An electrical cabinet's back and sides come folded in one piece from 1.9 mm mild sheet, 720 mm wide and 205 mm deep, with lips 20 mm wide turned inward along the front. It still needs its bottom, which closes it and lets the cables out.

Datum: the back's outer face for depth, the middle for width, seen from the door. The sides' lower edges are level, and this part goes under them. A sponge gasket on the door presses on the front all round, so the lip there has to continue the sides' 20 mm lips in the same plane.

Cable glands, at width/depth:
- M20: -248/125, -166/115, -92/115, -36/45
- M16: -162/45, -130/45, -98/45, 42/45

Motor cables up to 12 mm thick hang from them. Below is a drive room with grease and damp. 60 cabinets a year.

The floor finishes a welded sheet box, so I use the same sheet: DC01, 1.9 mm, laser-cut with all its holes and then bent once.

- **Width 720 mm.** The sheet lies under the cut edges of back and sides, which gives a corner weld from outside and no gap to fill, except at the two front corners.
- **Front lip.** One bend turns up a lip 20 mm high at 205 mm depth, flush with the sides' lips, so the gasket meets one plane. The lip is 679 mm long and ends 0.5 mm short of the side lips at each end.
- **Corners.** Beside the lip the corners run on to 205 mm under the side lips. A 0.5 mm slit, cut back to 200 mm, parts each from the bend, so the bend runs free of them. Corners that stopped at 200 mm would leave a hole of about 18 x 3 mm behind each side lip, where the gasket can't keep out grease and damp. The slits, the 0.5 mm gaps at the lip's ends and the seams under the side lips are welded shut, and ground flush on the front, where the gasket presses.
- **Gland holes.** Four of 20.5 mm and four of 16.5 mm, each 0.5 mm over the thread. Lock nuts hold the glands, as 1.9 mm is too thin to tap for them.

The bend also stiffens the front edge, where the gasket presses.

The part in FreeCAD (millimetres):

```python
"""Cabinet floor, as it sits in the cabinet: x runs across from the middle, y up from the cabinet's mid-height, z forward from the back's outer face."""

import math

import FreeCAD as App
import Part
from FreeCAD import Vector

SHEET = 1.9
HEAVY_SHEET = 3.04
BEND_R = 2
CABINET_W = 720
CABINET_D = 205
CABINET_H = 570
CABINET_LIP = 20
PLATE_BOSS_H = 10
MOUNT_H = SHEET + PLATE_BOSS_H + HEAVY_SHEET
# thread, then places: across from the middle, and forward of the mounting plate's face, which lies MOUNT_H from the back's outer face
GLANDS = {"Main motor gland": (20, [(-248, 110)]), "Upper motor gland": (20, [(-166, 100), (-92, 100)]),
          "Control gland": (20, [(-36, 30)]), "Small gland": (16, [(-162, 30), (-130, 30), (-98, 30), (42, 30)])}


def folded(x0, x1, y):
    """Floor sheet bent at a right angle into its lip, with inside radius BEND_R."""
    outer_r = BEND_R + SHEET
    bend_y, bend_z = y + outer_r, CABINET_D - outer_r
    c = math.cos(math.radians(45))

    def at(py, pz):
        return Vector(x0, py, pz)

    edges = [
        Part.LineSegment(at(y, 0), at(y, bend_z)),
        Part.Arc(at(y, bend_z), at(bend_y - outer_r * c, bend_z + outer_r * c), at(bend_y, CABINET_D)),
        Part.LineSegment(at(bend_y, CABINET_D), at(y + CABINET_LIP, CABINET_D)),
        Part.LineSegment(at(y + CABINET_LIP, CABINET_D), at(y + CABINET_LIP, CABINET_D - SHEET)),
        Part.LineSegment(at(y + CABINET_LIP, CABINET_D - SHEET), at(bend_y, CABINET_D - SHEET)),
        Part.Arc(at(bend_y, CABINET_D - SHEET), at(bend_y - BEND_R * c, bend_z + BEND_R * c), at(y + SHEET, bend_z)),
        Part.LineSegment(at(y + SHEET, bend_z), at(y + SHEET, 0)),
        Part.LineSegment(at(y + SHEET, 0), at(y, 0)),
    ]
    profile = Part.Face(Part.Wire([e.toShape() for e in edges]))
    return profile.extrude(Vector(x1 - x0, 0, 0))


def gland_holes(y):
    holes = []
    for thread, places in GLANDS.values():
        for along, height in places:
            holes.append(Part.makeCylinder((thread + 0.5) / 2, SHEET + 2,
                                           Vector(along, y - 1, MOUNT_H + height), Vector(0, 1, 0)))
    return holes


def cabinet_end():
    """Floor, with its lip."""
    x, y = CABINET_W / 2 - CABINET_LIP - 0.5, -CABINET_H / 2
    sheet = Part.makeBox(CABINET_W, SHEET, CABINET_D, Vector(-CABINET_W / 2, y, 0))
    # room for the bend, with a slit of 0.5 at each end; the corners run on under the side lips
    notch = Part.makeBox(CABINET_W - 2 * CABINET_LIP, SHEET, 5, Vector(CABINET_LIP - CABINET_W / 2, y, CABINET_D - 5))
    return folded(-x, x, y).fuse(sheet.cut(notch)).removeSplitter()


result = cabinet_end().cut(gland_holes(-CABINET_H / 2))
Part.show(result)
```
